A sensor cable passes up through a steel lug, and a coil spring under the lug keeps it taut. A small guide is wanted that centres the spring and protects the cable.

Datum: the lug's underside, on the axis of its hole.
- Lug: 20 mm thick, with a 10 mm reamed hole.
- Cable: 4.5 mm in diameter, rubber-sheathed. It slides through slowly as the lift chains stretch, up to 40 mm over their life.
- Spring: 24 mm outside, 20 mm inside, pressing upward with 23 N at first and up to 85 N at the end of that travel.
- The corners of a neighbouring nut under the lug come to 13.6 mm from the axis.
- The guide must stay in place when the spring is taken off.
- Dry, indoors. One per truck, 300 trucks a year.

A rubber sheath sliding over a steel edge would wear, so the cable should touch only plastic. The guide is acetal, turned from rod, with a 5.5 mm bore that gives the cable 0.5 mm all round. A cable that leans would rub its sheath on sharp mouths, so both ends of the bore are rounded to a 1 mm radius. The sleeve's 2.3 mm wall has room for that beside the 0.5 mm chamfer on its outer edge.

A sleeve lines the lug's whole hole and stands 1 mm proud on top, so the cable never meets the steel rim there. At 10.1 mm it presses into the 10 mm hole and holds without the spring.

Below, a flange 26 mm across and 3 mm thick carries the spring. It covers the 24 mm coils and still clears the nut's corners by 0.6 mm. Even 85 N spread over the flange is only about 0.2 MPa. Under it a 19.5 mm pilot, 6 mm long with a chamfered end, centres the spring from inside.

CAD program (FreeCAD, mm):

```python
"""Spring seat."""

import FreeCAD as App
import Part
from FreeCAD import Vector

LEAD_IN = 1
LUG_T = 20
CABLE_COLLAR_D = 26
CABLE_EYE_D = 10
CABLE_EYE_BORE = 5.5
SPRING_SEAT_T = 3
SPRING_PILOT = (19.5, 6)
CABLE_MOUTH_R = 1  # at both ends of the bore, where a leaning cable rubs


def half_section(corners):
    """Section of a turned piece from (diameter, z); a third number chamfers that corner."""
    points, out = [Vector(c[0] / 2, 0, c[1]) for c in corners], []
    for k, (corner, point) in enumerate(zip(corners, points)):
        neighbours = (points[k - 1], points[(k + 1) % len(points)])
        out += [point + (n - point).normalize() * corner[2] for n in neighbours] if len(corner) == 3 else [point]
    return Part.Face(Part.makePolygon(out + out[:1]))


SPRING_SEAT_SECTION = [(CABLE_EYE_BORE, -SPRING_SEAT_T - SPRING_PILOT[1]), (SPRING_PILOT[0], -SPRING_SEAT_T - SPRING_PILOT[1], LEAD_IN), (SPRING_PILOT[0], -SPRING_SEAT_T), (CABLE_COLLAR_D, -SPRING_SEAT_T, 0.3),
                       (CABLE_COLLAR_D, 0, 0.3), (CABLE_EYE_D + 0.1, 0), (CABLE_EYE_D + 0.1, LUG_T + 1, 0.5), (CABLE_EYE_BORE, LUG_T + 1)]

# it leads the fork cable through the anchor lug
seat = half_section(SPRING_SEAT_SECTION).revolve(Vector(0, 0, 0), Vector(0, 0, 1), 360)
mouths = [e for e in seat.Edges if isinstance(e.Curve, Part.Circle) and abs(e.Curve.Radius - CABLE_EYE_BORE / 2) < 1e-4]
seat = seat.makeFillet(CABLE_MOUTH_R, mouths)

result = seat
Part.show(result)
```
